At the foot of a care bed, swinging links hold up the end of the calf section, and each link's lower pin runs in two lugs fixed to a cross beam. From that 8 mm pin, the beam's near face is 18 mm toward the head, its underside is 40 mm up, and it measures 30 mm wide by 40 mm deep with 3 mm corner radii. The link is 4 mm thick and 24 mm wide and swings from 19° to 76° above the horizontal, pointing away from the beam. Someone sitting on the foot end presses about 3.5 kN along one link at its lowest angle, shared by its two lugs. The bed needs four lugs, so 8,000 a year.

The link pushes toward the head and slightly downward, past the beam's underside. The lug therefore cradles the beam's lower corner, with one leg under the beam and one up its face, so that welds on both faces hold it against turning.

It is laser-cut from 4 mm S355 steel, deburred, and powder-coated with the frame. A nose of 12 mm radius surrounds the 8.3 mm hole, as wide as the link beside it.

Each lug takes 1,750 N, which presses on the hole with 1,750 / (8 x 4) = 55 MPa. From the beam's corner the plate is about 24 mm deep to its lower edge, but only 18.7 mm to the edge that faces the foot end. Even if the leg under the beam carried everything, bending there would be 1,750 N x 39 mm / 387 mm³ = 176 MPa, well under the 355 MPa yield. The upright leg alone would reach 1,750 N x 43 mm / 233 mm³ = 323 MPa, close to yield, so the weld under the beam must not be left out. The upright leg stops 5 mm below the beam's top, leaving that face clear.

The part in OpenSCAD (millimetres):

```openscad
// Link lug. About the lower pin of a calf link; it cradles the foot beam.

$fn = 96;

BEAM_TUBE = [30, 40, 2];
CORNER = 1.5; // corner radius of a tube, in walls
THIN_PLATE = 4;
PIN8 = 8.3;
HINGE_R = 12;
HINGE_T = THIN_PLATE;
LINK_OFF = [18, 40];

x = LINK_OFF[0];
z = LINK_OFF[1];

// The outline of a belt laid round circles [x, z, radius].
module belt(circles) {
    hull()
        for (c = circles)
            translate([c[0], c[1]])
                circle(r = c[2]);
}

module beam() {
    r = CORNER * BEAM_TUBE[2];
    translate([-x - 60, z])
        offset(r = r)
            offset(delta = -r)
                square(60);
}

rotate([90, 0, 0])
    linear_extrude(height = HINGE_T, center = true)
        difference() {
            belt([
                [0, 0, HINGE_R],
                [6 - x, z + 30, 5],
                [-x - 20, z + 30, 5],
                [-x - 20, z - 6, 5]
            ]);
            circle(d = PIN8);
            beam();
        }
```
